Please draw the rib that closes the inner end of a drone's removable wing, behind the spar. One drawing must serve left and right; 24 a year.

Datum: the leading edge, y aft, z up. The outer skin lines are level at z = 114 and -59 as far as y = 349. The upper one then bends down on a 1,435 mm radius through 14° and runs straight; the lower bends up on 1,400 mm through 6°. They meet near y = 980. Skins are 0.3 mm.

The spar's 1 mm web stands at y = 322. Its caps reach back to 348, and leave the web bare from z = -28 to 84. A slot in the web, 10.3 mm wide and 54 mm high about z = 28, passes a 4 mm metal bar; the 6.2 mm outboard of the bar are yours in the slot's lower half. A locating pin with a 20 mm seat passes at (695, 20), and an electric plug with a 22 mm neck at (420, 78). At 4 g the pin carries 1.5 kN, mostly through that bar, which lies against your inboard face.

A flat shape with many openings and a modest load is a job for laser-cut plywood. I choose 6 mm, which fills our share of the web's slot and gives the pin's seat some length beside the metal bar.

The outline follows the skins, 0.4 mm inside their outer lines for sheet and glue. It stops at y = 940, since the wedge beyond is too thin to be useful. In front it steps back to clear the caps. Only a tab between them reaches the web, and a small tongue goes through the lower half of the slot.

The pin and plug get 20.2 and 22.2 mm holes, which leaves a glue film. Four lightening holes of 88, 112, 62 and 44 mm take out spare wood. The narrowest bridge, about 7 mm, lies between the two largest, well away from the pin; the wood around the pin's seat is at least 25 mm wide towards the nearest hole. The flat rib turns over for the other wing.

The model, in build123d:

```python
"""Root rear rib, drawn flat: x runs aft from the leading edge and y up (the brief's y and z), and z is the thickness."""

import math
from bisect import bisect
from functools import cache
from build123d import *

FILM = 0.1  # adhesive between flat faces
PLY = 6
FIREWALL_Y = 2171
BEAM = (30, 50, 1.5)
BEAM_Z = 790
BEAM_FRAME_Y = 1596
BEAM_WALLS = (BEAM_FRAME_Y, FIREWALL_Y)  # each cross beam lies ahead of its frame, in line with a root pin
CHORD = 980
WING_Y, WING_Z = 1461, 770
SKIN = 0.3
CROWN = 54  # flat over and under the spar
WING_NOSE = [(780, 8), 1, (430, 14), 1, (200, 20), 1, (85, 22), 1, (32, 26), 1, (22, 44), 1, (55, 24), 1, (230, 12), 1, (850, 6), 1, (1940, 4)]
WING_BACK, WING_BELLY = (1435, 14), (1400, 6)
CORES = {"Nose": 3, "Inner back": 3, "Outer back": 2}  # foam and foil make a sandwich of the skins: at 4 g, 96 MPa at the root and 45 at the joint; they buckle at 105 and 70
FOIL = 0.1
LINER_ENDS = (820, 700)
TONGUE_ROOM = 36
WEB = 1
SPAR_PLAY = 0.25
RIB_END, SPAR_RECESS, RIB_TONGUE, RIB_TAB, RIB_FLANGE, RIB_STRUT = 940, 27, 54, 27, 12, 10
ROOT_PINS = [(y - BEAM[0] / 2 - WING_Y, BEAM_Z - WING_Z) for y in BEAM_WALLS]
ROOT_SEAT_D = 20
PLUG_AT, PLUG_D = (420, 78), 22
REAR_SPAR_Y = 705


def sin(a):
    return math.sin(math.radians(a))


def cos(a):
    return math.cos(math.radians(a))


def tan(a):
    return math.tan(math.radians(a))


def fair(xs, ys):
    """The curve that a batten takes through the points, as a function of x."""
    h = [b - a for a, b in zip(xs, xs[1:])]
    bend = [0.0] * len(xs)
    for _ in range(40):
        for k in range(1, len(h)):
            kink = (ys[k + 1] - ys[k]) / h[k] - (ys[k] - ys[k - 1]) / h[k - 1]
            bend[k] = (6 * kink - h[k - 1] * bend[k - 1] - h[k] * bend[k + 1]) / (2 * (h[k - 1] + h[k]))

    def at(x):
        k = min(max(bisect(xs, x) - 1, 0), len(h) - 1)
        t = (x - xs[k]) / h[k]
        return ys[k] * (1 - t) + ys[k + 1] * t + h[k] ** 2 / 6 * (bend[k] * ((1 - t) ** 3 - 1 + t) + bend[k + 1] * (t ** 3 - t))
    return at


def walk(start, heading, steps, inset=0.0):
    """The points of each flat (start, end) and each left-hand arc (start, middle, end) of a profile, inset toward the arcs' centres."""
    (u, v), out = start, []
    for step in steps:
        if isinstance(step, tuple):
            radius, angle = step
            centre = u - radius * sin(heading), v + radius * cos(heading)
            out.append([(centre[0] + (radius - inset) * sin(heading + a), centre[1] - (radius - inset) * cos(heading + a)) for a in (0, angle / 2, angle)])
            heading += angle
            u, v = centre[0] + radius * sin(heading), centre[1] - radius * cos(heading)
        else:
            out.append([(u + run * cos(heading) - inset * sin(heading), v + run * sin(heading) + inset * cos(heading)) for run in (0, step)])
            u, v = u + step * cos(heading), v + step * sin(heading)
    return out


def profile_edges(profile, inset=0.0):
    return [Edge.make_three_point_arc(*points) if len(points) == 3 else Edge.make_line(*points) for points in walk(*profile, inset)]


def strip(profile, thickness):
    """The section of a sheet that is bent to a profile."""
    outer, inner = profile_edges(profile), profile_edges(profile, thickness)
    return Face(Wire([*outer, *inner, Edge.make_line(outer[0] @ 0, inner[0] @ 0), Edge.make_line(outer[-1] @ 1, inner[-1] @ 1)]))


def inset_profile(profile, inset):
    start, heading, steps = profile
    return walk(start, heading, steps, inset)[0][0], heading, [(step[0] - inset, step[1]) if isinstance(step, tuple) else step for step in steps]


def between(u0, u1, v0, v1, radius=0, mode=Mode.ADD):
    """A rectangle by its edges, in a sketch."""
    with Locations(((u0 + u1) / 2, (v0 + v1) / 2)):
        if radius:
            RectangleRounded(u1 - u0, v1 - v0, radius, mode=mode)
        else:
            Rectangle(u1 - u0, v1 - v0, mode=mode)


def holes(places, d):
    """Round holes, in a sketch."""
    with Locations(*places):
        Circle(d / 2, mode=Mode.SUBTRACT)


def rounded_polygon(points, radius):
    face = Face(Wire.make_polygon(points))
    return face.fillet_2d(radius, face.vertices())


def upward(face):
    return face if face.normal_at().Z > 0 else -face


Z = Vector(0, 0, 1)
NOSE_WALK = walk((0, 0), 180, WING_NOSE)
SPAR_Y = CROWN / 2 - NOSE_WALK[8][-1][0]
WING_TOP = 0.5 - NOSE_WALK[8][-1][1]
WRAP_BOTTOM = WING_TOP + NOSE_WALK[-1][-1][1]
WING_BOTTOM = WRAP_BOTTOM - SKIN - FILM  # the belly skin laps over the wrap
CROWN_END = SPAR_Y + CROWN / 2
LAP = CROWN - NOSE_WALK[-1][-1][0]
SPAR_Z = (WING_TOP + WRAP_BOTTOM) / 2


def back_z(y):
    """Height of the upper skin on its rear flat."""
    radius, angle = WING_BACK
    return WING_TOP - radius * (1 - cos(angle)) - (y - CROWN_END - radius * sin(angle)) * tan(angle)


def wrap_profile(end):
    """The skin from y = end on top, round the nose, to under the spar."""
    radius, angle = WING_BACK
    return (end, back_z(end)), 180 - angle, [(end - CROWN_END - radius * sin(angle)) / cos(angle), WING_BACK, CROWN, *WING_NOSE, LAP]


def belly_profile(end):
    radius, angle = WING_BELLY
    return (CROWN_END - LAP, WING_BOTTOM), 0, [LAP, WING_BELLY, (end - CROWN_END - radius * sin(angle)) / cos(angle)]


def wing_edges(end, inset):
    wrap, belly = profile_edges(wrap_profile(end), inset)[:-1], profile_edges(belly_profile(end), inset)[1:]
    return [*wrap, Edge.make_line(wrap[-1] @ 1, belly[0] @ 0), *belly]


def wing_room(end, inset=SKIN + FILM):
    edges = wing_edges(end, inset)
    return Face(Wire([*edges, Edge.make_line(edges[-1] @ 1, edges[0] @ 0)]))


@cache
def wing_line(level):
    """The height of the upper (1) or lower (-1) skin, as a function of y."""
    return fair(*zip(*sorted((p.X, p.Y) for edge in wing_edges(CHORD - 30, 0) if edge.length > 20 for p in edge.positions((0.2, 0.5, 0.8)) if p.Y * level > 2)))


def liner_profile(name, inset=0.0, more=0):
    """The stretch of a skin that is lined, and more at both of its ends."""
    ends = [more] if more else []
    if name == "Nose":
        return inset_profile(((SPAR_Y - CROWN / 2 + more, WING_TOP), 180, [*ends, *WING_NOSE[:5], *ends]), inset)
    start, heading, steps = wrap_profile(LINER_ENDS[name == "Outer back"] + more)
    return inset_profile((start, heading, [*steps[:2], *ends]), inset)


FOIL_DEPTH = {name: SKIN + core + 2 * FILM for name, core in CORES.items()}


def truss(struts):
    """The openings between struts that run from the belly to the back and down again, in a sketch."""
    nodes = [Vector(y, wing_line(level)(y) - level * RIB_FLANGE) for y, level in zip(struts, (-1, 1) * len(struts))]
    for a, b, c in zip(nodes, nodes[1:], nodes[2:]):
        sides = [(b - c).length, (c - a).length, (a - b).length]
        centre, radius = (a * sides[0] + b * sides[1] + c * sides[2]) / sum(sides), (b - a).cross(c - a).length / sum(sides)
        add(rounded_polygon([centre + (corner - centre) * (1 - RIB_STRUT / 2 / radius) for corner in (a, b, c)], 6), mode=Mode.SUBTRACT)


def wing_rib(way, lightening=(), end=RIB_END, tab=True, struts=(), liners=(), spliced=False):
    """The sketch of a rib ahead of (-1) or behind (1) the spar. Its tab lies in a slot of the web; without one it lets the wing's tongue pass."""
    web = SPAR_PLAY + WEB + FILM
    with BuildSketch() as outline:
        add(upward(wing_room(end)))
        for name in liners:
            add(strip(liner_profile(name, more=1), FOIL_DEPTH[name] + FOIL + FILM), mode=Mode.SUBTRACT)
        if spliced:
            between(-1, REAR_SPAR_Y, -200, 200, mode=Mode.SUBTRACT)
            add(upward(wing_room(REAR_SPAR_Y + 1, 2 * (SKIN + FILM))))
        between(*sorted((SPAR_Y + way * (SPAR_RECESS if tab else TONGUE_ROOM), SPAR_Y + way * CHORD)), -200, 200, mode=Mode.INTERSECT)
        if tab:
            between(*sorted((SPAR_Y + way * web, SPAR_Y + way * SPAR_RECESS)), SPAR_Z - RIB_TONGUE, SPAR_Z + RIB_TONGUE)
            between(SPAR_Y - web, SPAR_Y + web, *sorted((SPAR_Z - way * 2, SPAR_Z - way * RIB_TAB)))
        for y, z, d in lightening:
            holes([(y, z)], d)
        truss(struts)
    return outline.sketch


def plate(sketch, thickness):
    with BuildPart() as cut:
        extrude(sketch, thickness, dir=Z)
    return cut.part


ROOT_SEAT_HOLE = ROOT_SEAT_D + 2 * FILM
ROOT_REAR_HOLES = [(*ROOT_PINS[1], ROOT_SEAT_HOLE), (*PLUG_AT, PLUG_D + 2 * FILM), (425, 8, 88), (530, 27, 112), (628, 25, 62), (775, 16, 44)]


@cache
def make_root_rear_rib():
    return plate(wing_rib(1, ROOT_REAR_HOLES), PLY)


result = make_root_rear_rib()
```
